A 30 t transfer cart has a lift-off deck hatch over its battery. At each end, the hatch must rest on a support fixed to the upright face of a frame member, and you are designing that support.

- The datum is the middle of the hatch's width, level with the tops of the frame members. The hatch plate lies on this level.
- Five ribs, 12 mm thick, hang under the hatch at 0, ±215 and ±430 mm. Their ends are 40 mm deep and stop 4 mm short of the member's face. They are welded to the hatch along both sides, with fillets of 8 mm throat.
- Two M10 countersunk screws come down through the 12 mm hatch plate at ±107.5 mm, 12.5 mm from the face.
- A load foot of 74 kN may stand anywhere on the hatch.
- The battery is craned out past the support, 39 mm from the face. The members are 120 mm deep, and 970 mm of length is free. Along one of them, where the battery passes 77 mm from the face, runs a 48 mm conduit, 6 mm off the face and with its top 72 mm below the datum. That member's top corner is rounded to 20 mm.
- Indoors, with dust and some battery gas.
- 40 a year.

The rib ends decide the thickness. If one end took a whole foot, 74 kN would press on 12 mm times whatever length of rib rests on the ledge. A 12 mm plate leaves 8 mm of that and 770 MPa. A 25 mm plate leaves 21 mm and about 290 MPa, below the 345 of S355 at this thickness. It still clears the battery by 14 mm, and an M10 thread down its middle keeps 7.5 mm of steel on each side.

I laser cut it as a comb, 920 × 70 mm, and weld it to the member. It passes 2 mm above the conduit, where no torch reaches its lower edge, so there the weld runs along the top between the slots, fills the groove that the member's rounded corner leaves, and is ground flush. With a 7 mm throat, 100 mm of it carries a whole foot at 106 MPa. Each slot is 40 deep, so the ribs bear on its floor while the plate lies on top. It is 28 wide, which leaves 8 mm beside the rib for lowering the hatch. That is too little for the rib's welds: their legs are 11.3 mm, so on square corners the hatch would stand 3.3 mm high and the ribs wouldn't bear. The slots' upper corners are therefore cut back by 8 × 8 mm, which leaves 4.7 mm beside the welds. The slots' lower corners have a 4 mm radius, and 30 mm of plate remains below them.

The two threads are 22 deep in 26 mm holes. They are drilled after welding, with the hatch as the jig, so welding distortion doesn't matter.

The model, in CadQuery:

```python
"""Hatch ledge, drawn lying flat: y points up from the datum, and z runs through the thickness."""

import cadquery as cq

HATCH_RIB_T = 12
HATCH_RIB_PITCH = 215
HATCH_RIB_X = [k * HATCH_RIB_PITCH for k in range(-2, 3)]
HATCH_HORN = (30, 40)
HATCH_PLAY = 4
LEDGE_L, LEDGE_H, LEDGE_T, LEDGE_THREAD = 920, 70, 25, (22, 26)  # each rib's end bears in a slot of a ledge
PITCH = {3: 0.5, 4: 0.7, 5: 0.8, 6: 1, 8: 1.25, 10: 1.5, 12: 1.75, 16: 2}  # ISO 261, coarse

LEDGE_SCREWS = (-HATCH_RIB_PITCH / 2, HATCH_RIB_PITCH / 2)

slots = (
    cq.Workplane("XY")
    .pushPoints([(x, 0) for x in HATCH_RIB_X])
    .rect(HATCH_RIB_T + 4 * HATCH_PLAY, 2 * HATCH_HORN[1])
    .extrude(LEDGE_T)
)
ledge = (
    cq.Workplane("XY")
    .center(0, -LEDGE_H / 2)
    .rect(LEDGE_L, LEDGE_H)
    .extrude(LEDGE_T)
    .cut(slots)
)
ledge = (
    ledge.edges("|Z")
    .filter(lambda e: abs(e.Center().y + HATCH_HORN[1]) < 0.01)
    .fillet(HATCH_PLAY)
)
ledge = (
    ledge.edges("|Z")
    .filter(lambda e: abs(e.Center().y) < 0.01 and abs(e.Center().x) < LEDGE_L / 2 - 1)
    .chamfer(8)  # the slots' upper corners clear the ribs' welds
)
for d, depth in zip((10, 10 - PITCH[10]), LEDGE_THREAD):
    holes = (
        cq.Workplane("XZ")
        .pushPoints([(x, LEDGE_T / 2) for x in LEDGE_SCREWS])
        .circle(d / 2)
        .extrude(depth)
    )
    ledge = ledge.cut(holes)

result = ledge
```
